The inner end of each brush tube on a pool robot turns on a fixed plastic stub. This part is the bearing between them.

- Tube: hexagonal, 24 mm across flats outside and 19 mm inside. Take its end as zero, positive into the tube.
- Stub: from -2.3 to +10 mm, tapering from 7.95 to 7.74 mm in diameter. It grows from an 11 mm shoulder at -2.3 mm.
- Soft rings sit on the tube and mustn't creep off this end.
- The part turns with the tube at 78 rpm, under water with fine sand, and gets no grease.
- If the brush rides up on a stone, expect about 12 N sideways.
- No screws or glue.
- Quantity: 40,000 a year.

At 78 rpm on an 8 mm stub the load is tiny: 12 N over 8 x 12 mm is 0.13 MPa. A plain wet bearing will do, so this is one acetal moulding.

The bore tapers from 8.5 to 8.3 mm along with the stub. That keeps about 0.55 mm of play over the whole 12 mm, enough for fine sand to wash through.

Outside, a hexagonal plug 14 mm long starts at 19.14 mm across flats and tapers half a degree. It slides in and then grips the 19 mm tube, and the flats carry the turning.

The 28 mm flange covers the tube's end and stands 2 mm beyond each flat, which stops the rings. It is 2 mm thick and leaves 0.3 mm to the stub's shoulder.

A hexagon round a small bore is thick at its corners, so six 2.3 mm holes core them out. Past the stub's tip the bore opens to about 15 mm.

The part in CadQuery (millimetres):

```python
"""Brush bush."""

import math
import cadquery as cq

PIN_DRAFT = 0.6  # of core pins and bores

PLUG_AF = 19
STUB_D = 8

PLUG_L = 14

flange = cq.Workplane("XY", origin=(0, 0, -2)).circle(28 / 2).extrude(2)
plug = (
    cq.Workplane("XY")
    .polygon(6, (PLUG_AF + 0.14) / math.cos(math.radians(30)))
    .extrude(PLUG_L, taper=0.5)
)

bore = (
    cq.Workplane("XZ")
    .polyline([
        (0, -2),
        (STUB_D / 2 + 0.25, -2),
        (STUB_D / 2 + 0.15, 10),
        (7.4, 10),
        (7.5, PLUG_L),
        (0, PLUG_L),
    ])
    .close()
    .revolve(360, (0, 0), (0, 1))
)

# cored under the corners
cores = (
    cq.Workplane("XY", origin=(0, 0, -2))
    .polarArray(8.1, 0, 360, 6)
    .circle(2.3 / 2)
    .extrude(10, taper=PIN_DRAFT)
)

result = flange.union(plug).cut(bore).cut(cores)
```
